- A pair of these stands on an actuator and holds the bridge that carries a switch box.
- Datum: the spindle's axis and the actuator's top face.
- Actuator: two M5 threads in its top, 40 mm out from the axis and 30 mm apart.
- Bridge: a 50 mm wide leg whose outer face stands 29.5 mm out. It is flat from 12 to 29.2 mm high, with two 5.5 mm holes 34 mm apart, 20 mm high.
- The bridge's height must adjust by at least 1 mm each way, so that the box's shaft seats properly in the spindle's slot.
- At one of the two places a 3 mm plate lies on top, under the same M5 screws. It starts 34.5 mm out.
- The box's underside is 31 mm high.
- Load: half of a box estimated at 1.5 kg.
- 4,000 a year, for plant rooms.

An angle does this job: a toe on the actuator and an upright against the bridge's leg. It is laser cut from 1.9 mm DC01 sheet, bent once and painted black.

- **Toe:** it points outward, because the M5 threads lie 10.5 mm outside the bridge's leg. The bend ends 33.3 mm from the axis, so the plate that starts at 34.5 mm lies flat.
- **Upright:** 50 mm wide like the leg, and 29 mm high. That keeps it below the bridge's own bend and 2 mm under the box.
- **Slots:** two, 5.5 mm wide, with centres from 10 to 21.5 mm high. With the bolts at 20 mm, they let the bridge go up 1.5 mm, and have 10 mm to spare below.
- **Holes:** every hole and slot stays at least 3.4 mm from the bend, so bending doesn't pull it out of shape.

CAD program (FreeCAD, mm):

```python
"""Bracket foot."""

import math

import FreeCAD as App
import Part
from FreeCAD import Vector


def corners(a, b):
    return [(-a, -b), (a, -b), (a, b), (-a, b)]


SHEET = 1.9
TOP_TAPS = corners(15, 40)  # VDI/VDE 3845, 80 x 30
BRACKET_W = 50
BRIDGE_Y = 29.5
FOOT_Y = 50
FOOT_H = 29
JOIN_X = 17
JOIN_SLOT = (10, 21.5)


def bent_sheet(width, thick=SHEET):
    """Sheet along x, upright at BRIDGE_Y and bent out to FOOT_Y."""
    x = -width / 2
    bend_y, bend_z = BRIDGE_Y + 2 * thick, 2 * thick

    def line(a, b):
        return Part.LineSegment(Vector(x, *a), Vector(x, *b)).toShape()

    def bend(a, b, radius):
        d = radius * math.sqrt(0.5)
        return Part.Arc(Vector(x, *a), Vector(x, bend_y - d, bend_z - d), Vector(x, *b)).toShape()

    outer = [(BRIDGE_Y, FOOT_H), (BRIDGE_Y, bend_z), (bend_y, 0), (FOOT_Y, 0)]
    inner = [(FOOT_Y, thick), (bend_y, thick), (BRIDGE_Y + thick, bend_z), (BRIDGE_Y + thick, FOOT_H)]
    wire = Part.Wire([
        line(outer[0], outer[1]),
        bend(outer[1], outer[2], 2 * thick),
        line(outer[2], outer[3]),
        line(outer[3], inner[0]),
        line(inner[0], inner[1]),
        bend(inner[1], inner[2], thick),
        line(inner[2], inner[3]),
        line(inner[3], outer[0]),
    ])
    return Part.Face(wire).extrude(Vector(width, 0, 0))


def slot(x, z1, z2, d, depth):
    """Upright slot between centres z1 and z2, from y = 0 along y."""
    r = d / 2
    a, b = Vector(x - r, 0, z1), Vector(x + r, 0, z1)
    c, e = Vector(x + r, 0, z2), Vector(x - r, 0, z2)
    wire = Part.Wire([
        Part.Arc(a, Vector(x, 0, z1 - r), b).toShape(),
        Part.LineSegment(b, c).toShape(),
        Part.Arc(c, Vector(x, 0, z2 + r), e).toShape(),
        Part.LineSegment(e, a).toShape(),
    ])
    return Part.Face(wire).extrude(Vector(0, depth, 0))


foot = bent_sheet(BRACKET_W)

# outer corners of both legs
ends = [
    e for e in foot.Edges
    if abs(abs(e.CenterOfMass.x) - BRACKET_W / 2) < 1e-4
    and (abs(e.CenterOfMass.z - FOOT_H) < 1e-4 or abs(e.CenterOfMass.y - FOOT_Y) < 1e-4)
]
foot = foot.makeFillet(3, ends)

for x, y in TOP_TAPS:
    if y > 0:
        foot = foot.cut(Part.makeCylinder(5.5 / 2, SHEET, Vector(x, y, 0)))

for x in (-JOIN_X, JOIN_X):
    foot = foot.cut(slot(x, JOIN_SLOT[0], JOIN_SLOT[1], 5.5, FOOT_Y))

result = foot
Part.show(result)
```
